Between a wheelchair's chassis and each hub motor stands a housing round the parking brake. Measured outward from the chassis face, the brake (76 mm across) fills 23.5 to 52.5 mm, and the motor seats at 55.5 mm with a 105 mm spigot, four M5 screws at radius 61 and a 4 mm dowel at radius 58.5. A mudguard seats at 47.5 mm on three M4 screws at radius 62.5. The chassis has a 48 mm hole and four M8 clearance holes on a 64 mm square, and a 7 mm cable enters through the middle. A release lever, 12 × 3 mm, sits on the brake's 7 mm square with 0.1 mm of play a side, leaves upward at 19.5 to 22.5 mm and swings 30.5° each way; left and right drives park it at opposite ends. Seen from the wheel and counted anticlockwise from the middle of that swing, the motor's screws stand at 30, 120, 210 and 300°, its dowel at 165°, the mudguard's screws at 0, 75 and 285°, and the chassis' holes at 45° and every 90° on. The wheel's 0.8 kN acts 147.5 mm out, and rain gets in. The need is 4,000 a year.

A deep cup with threads at both ends suits die casting, and A380 fills its 4 mm walls. The load makes 118 N·m, which stays below 10 MPa in the barrel even where the lever's slot cuts it, so strength doesn't set the wall.

The cup draws along the axle. Its seating faces carry 0.5 mm of stock and are turned, together with the 47.7 mm pilot for the chassis and the bore for the motor's spigot. Four corner lugs give the M8 screws 16 mm of thread, twice their diameter, as aluminium wants.

The slot is 72 mm wide and 6 mm high, and one casting serves left and right. The lever's edge reaches 33.2 mm from the middle at both ends of its swing, and the play on its square lets the lever turn 1.7° further and reach 34.5 mm. The round ends of a 68 mm slot would give it room only to 33.6 mm, so it could strike the slot before the brake's cam comes to its end. At 72 mm they give it room to 35.6 mm, which leaves 1.1 mm. An 8 mm hole at the lowest point lets out the rain that the slot lets in. A 24 mm hole in the floor takes the cable's grommet.

The part in CadQuery (millimetres):

```python
"""Drive mount. z runs outward along the axle from the middle of the chair, so that the chassis face lies at z = 114.5; x points up."""

import math
import cadquery as cq

CAST_WALL = 4
GROMMET_HOLE = 24
LEAD = 0.5                                    # the lead-in chamfer of bores and spigots
MOUNT_Y = 114.5
FLANGE_Y = 162
SHIELD_Y = 170
FLANGE_R, GUARD_SEAT_R, TIE_R, DRIVE_BOLT = 67, 57.3, 61, 32
TIE_ANGLES = (30, 120, 210, 300)
GUARD_ANGLES = (0, 75, -75)
GUARD_SCREW_R = 62.5
PILOT_R = 52.5
MOUNT_PILOT = 48
MOUNT_PILOT_H = 3
DRAIN_Y = 157
DOWEL_R = 58.5
DOWEL_ANGLE = 165
LEVER_Y = 134
LEVER_T = 3


def polar(r, angle, x=0, y=0):
    return x + r * math.cos(math.radians(angle)), y + r * math.sin(math.radians(angle))


SIDES = (-1, 1)


def oblong(x0, x1, y0, y1):
    return [(x0, y0), (x1, y0), (x1, y1), (x0, y1)]


def turned(profile):
    """A round piece from its half section (r, z), revolved about z."""
    return cq.Workplane("XZ").polyline(profile).close().revolve(360, (0, 0, 0), (0, 1, 0))


def turned_seat(r, floor, mouth, other):
    """What the lathe takes away for a bore or spigot of radius r with its lead-in, in the tool's order; its shoulder runs on to the radius other."""
    out, side = math.copysign(1, mouth - floor), math.copysign(1, r - other)
    return [(r + side * (LEAD + 1), mouth + out), (r, mouth - out * LEAD), (r, floor), (other, floor), (other, mouth + out)]


MOUNT_FOOT_Y = MOUNT_Y - MOUNT_PILOT_H
MOUNT_CASTING = [(GROMMET_HOLE / 2, MOUNT_Y), (20, MOUNT_Y), (20.2, MOUNT_FOOT_Y), (24.3, MOUNT_FOOT_Y), (24.4, MOUNT_Y - 0.5), (55, MOUNT_Y - 0.5), (56, FLANGE_Y - 0.5), (FLANGE_R - 0.2, FLANGE_Y - 0.5),
                 (FLANGE_R, SHIELD_Y + 0.5), (PILOT_R - 0.5, SHIELD_Y + 0.5), (51, MOUNT_Y + CAST_WALL), (GROMMET_HOLE / 2 + 0.1, MOUNT_Y + CAST_WALL)]
MOUNT_SEATS = {"pilot in the chassis": turned_seat(MOUNT_PILOT / 2 - 0.15, MOUNT_Y, MOUNT_FOOT_Y, 26), "pilot of the motor": turned_seat(PILOT_R, SHIELD_Y - 4, SHIELD_Y, 50)}
MOUNT_CUTS = [*MOUNT_SEATS.values(), oblong(49, 70, SHIELD_Y, SHIELD_Y + 2), oblong(25, 60, MOUNT_Y - 2, MOUNT_Y), oblong(GUARD_SEAT_R, 70, FLANGE_Y - 2, FLANGE_Y)]
DRIVE_BOLTS = [(sx * DRIVE_BOLT, sy * DRIVE_BOLT) for sx in SIDES for sy in SIDES]
SLOT_HALF = 36                      # the lever's slot serves either side, and clears the lever with the play on its square


def pad_outline(d):
    """The outline of a bolt pad, d further in."""
    return (
        cq.Sketch()
        .push([((37.8 + 53) / 2, 0)])
        .rect(53 - 37.8 - 2 * d, 2 * (7.4 - d))
        .reset()
        .vertices("<X")
        .fillet(7.2 - d)
    )


def cast_drive_mount():
    mount = turned(MOUNT_CASTING)
    mount = mount.edges("%CIRCLE").filter(lambda e: min(abs(e.radius() - 51), abs(e.radius() - 55)) < 0.01).fillet(2)
    mount = mount.edges("%CIRCLE").filter(lambda e: abs(e.radius() - 56) < 0.01).fillet(1)
    pad = (
        cq.Workplane("XY", origin=(0, 0, MOUNT_Y + 3))
        .placeSketch(pad_outline(0), pad_outline(13 * 0.04).moved(cq.Location(cq.Vector(0, 0, 13))))
        .loft(ruled=True)
    )
    for angle in (45, 135, 225, 315):
        mount = mount.union(pad.rotate((0, 0, 0), (0, 0, 1), angle))
    return mount


def make_drive_mount():
    mount = cast_drive_mount()
    for cut in MOUNT_CUTS:
        mount = mount.cut(turned(cut))

    slot = (
        cq.Workplane("YZ", origin=(32, 0, LEVER_Y + LEVER_T / 2))
        .slot2D(2 * SLOT_HALF, LEVER_T + 3)
        .extrude(30)
    )
    # at the lowest point: what rain comes in by the lever's slot runs out
    drain = cq.Workplane("YZ", origin=(-57, 0, DRAIN_Y)).circle(4).extrude(7)
    mount = mount.cut(slot).cut(drain)

    # Threads stand at their major diameter.
    return (
        mount.copyWorkplane(cq.Workplane("XY", origin=(0, 0, SHIELD_Y)))
        .pushPoints(DRIVE_BOLTS)
        .hole(8)
        .pushPoints([polar(TIE_R, a) for a in TIE_ANGLES])
        .hole(5)
        .pushPoints([polar(GUARD_SCREW_R, a) for a in GUARD_ANGLES])
        .hole(4)
        .pushPoints([polar(DOWEL_R, DOWEL_ANGLE)])
        .cskHole(4, 4 + 2 * LEAD, 90, depth=5.5)
    )


result = make_drive_mount()
```
